In a pneumatic gripper a piston rod drives a cam plate that has its own guide. If the two are joined rigidly, side forces of several hundred newtons reach the rod's seals. Design the link between them, 200 a year.

Datum is the rod's end face, 16 mm across, with an M8 thread 13 mm deep. The cam plate is 11.5 mm thick and lies along the axis, which runs in its middle plane and enters through its rear edge. Its bore is 12.5 mm wide for the first 1.5 mm ahead of the datum, then 8.5 mm wide to 11 mm. A hardened 4 mm pin crosses the bore at 5.5 mm, square to the plate. The rod pushes with 483 N and pulls with 362 N. It needs about 0.2 mm of freedom to each side and no more than 0.1 mm of lost motion. The link is screwed into the rod before the plate goes on.

Push and pull take separate ways through this piece. A collar, 12 mm across and 1.5 mm thick, pushes on the step in the cam plate's bore: 483 N on the ring outside the 8.5 mm bore is about 10 MPa, allowing for a chamfer on its edge. An eye ahead of it pulls on the cross pin.

The eye's hole is 4.5 mm for a 4 mm pin, and its centre is at 5.35 mm, not 5.5. With the collar seated, the hole's front edge is then only 0.1 mm from the pin, while 0.2 mm remains to each side. The collar and the 8 mm eye have 0.25 mm all round.

I turn it from 303 stainless bar, with an 11 mm M8 stud relieved at its root. Two flats 6 mm apart are milled on the eye; they take the spanner and give the cross hole a flat start. Beside the hole about 16 mm² remain, so the pull causes some 23 MPa.

The model, in FreeCAD:

```python
"""Grip coupling."""

import FreeCAD as App
import Part
from FreeCAD import Vector

LEAD_IN = 0.3
ROD_THREAD_D = 8
COUPLING_SLACK = 0.1  # along the rod
STUD_L = 11  # the M8 end in the rod
STUD_CHAMFER = 0.9
STUD_RELIEF_D = 6.2
STUD_RELIEF_L = 2
EYE_COLLAR_D = 12  # the grip coupling pushes with its collar and pulls with its eye
EYE_COLLAR_L = 1.5
EYE_D = 8
EYE_END = 10.5
EYE_FLATS = 6
EYE_FLOAT = 0.25  # to each side
GUIDE_PIN_D = 4
GUIDE_PINS = [(-5.5, 0), (-15.5, 0)]  # the first also holds the coupling's eye
EYE_HOLE_D = GUIDE_PIN_D + 2 * EYE_FLOAT
EYE_HOLE_Z = -GUIDE_PINS[0][0] - EYE_FLOAT + COUPLING_SLACK


def revolved(*corners):
    """A solid of revolution about Z from its (diameter, z) corners."""
    points = [Vector(d / 2, 0, z) for d, z in corners]
    profile = Part.Face(Part.makePolygon(points + points[:1]))
    return profile.revolve(Vector(0, 0, 0), Vector(0, 0, 1), 360)


def stud():
    tip, relief = ROD_THREAD_D - 2 * STUD_CHAMFER, -STUD_RELIEF_L
    return (0, -STUD_L), (tip, -STUD_L), (ROD_THREAD_D, STUD_CHAMFER - STUD_L), (ROD_THREAD_D, relief), (STUD_RELIEF_D, relief), (STUD_RELIEF_D, 0)


coupling = revolved(
    *stud(),
    (EYE_COLLAR_D, 0),
    (EYE_COLLAR_D, EYE_COLLAR_L),
    (EYE_D, EYE_COLLAR_L),
    (EYE_D, EYE_END - LEAD_IN),
    (EYE_D - 2 * LEAD_IN, EYE_END),
    (0, EYE_END),
)
for x in (EYE_FLATS / 2, -EYE_FLATS / 2 - EYE_D):
    coupling = coupling.cut(Part.makeBox(EYE_D, EYE_D, EYE_END - EYE_COLLAR_L, Vector(x, -EYE_D / 2, EYE_COLLAR_L)))
coupling = coupling.cut(Part.makeCylinder(EYE_HOLE_D / 2, EYE_D, Vector(-EYE_D / 2, 0, EYE_HOLE_Z), Vector(1, 0, 0)))

result = coupling.removeSplitter()
Part.show(result)
```
